Balls of 2.381 mm leave a steel body, turn through 180° inside a plastic end cap and go back into the body. Please design the inner wall of that turn.

Take the turn's axis as datum; it lies in the body's flat end face. The balls' centre line has a radius of 2.1 mm, and the body's two mouths are 2.9 mm across, centred on that radius. The cap forms the outer wall, 1.3 mm beyond the centre line.

The cap will get a pocket to suit your part, within 1.8 mm of the axis and 4 mm along it. The body's face then shuts the part in. The balls are unloaded here and push with well under 1 N, at up to 0.5 m/s, in oil. We need 800,000 a year.

The load is slight and the balls slide as much as they roll, so acetal suits. At 800,000 a year it is injection moulded in many cavities.

The part is half a spool, 1.52 mm in radius and 3.44 mm high. Every slice across the axis is a half-disc, widest at the flat back, so it leaves the mould without an undercut. The flat back lies against the body.

The groove is an arc of 1.45 mm radius, the same as the body's mouths. Its root is therefore 0.65 mm from the axis, level with the 1.3 mm land between the mouths, and a ball crosses the joint without a step. The rims beside the groove are still 0.39 mm thick at their edge.

A pocket of 1.5 mm radius and 3.4 mm height makes the part a light press fit, so it stays put while the cap is handled. It needs no other fastening.

The model, in FreeCAD:

```python
"""Return guide."""

import math

import FreeCAD as App
import Part
from FreeCAD import Vector

TURN_R = 2.1
MOUTH_D = 2.9
GUIDE_R, GUIDE_H, GUIDE_GRIP = 1.5, 3.4, 0.04

r = GUIDE_R + GUIDE_GRIP / 2
h = GUIDE_H + GUIDE_GRIP

# Half height of the groove where it meets the guide's own round outside
mouth_z = math.sqrt((MOUTH_D / 2) ** 2 - (TURN_R - r) ** 2)

outline = Part.makePolygon([
    Vector(0, r, mouth_z),
    Vector(0, r, h / 2),
    Vector(0, 0, h / 2),
    Vector(0, 0, -h / 2),
    Vector(0, r, -h / 2),
    Vector(0, r, -mouth_z),
])
mouth = Part.Arc(
    Vector(0, r, -mouth_z),
    Vector(0, TURN_R - MOUTH_D / 2, 0),
    Vector(0, r, mouth_z),
).toShape()
profile = Part.Face(Part.Wire(outline.Edges + [mouth]))

guide = profile.revolve(Vector(0, 0, 0), Vector(0, 0, -1), 180)

result = guide.removeSplitter()
Part.show(result)
```
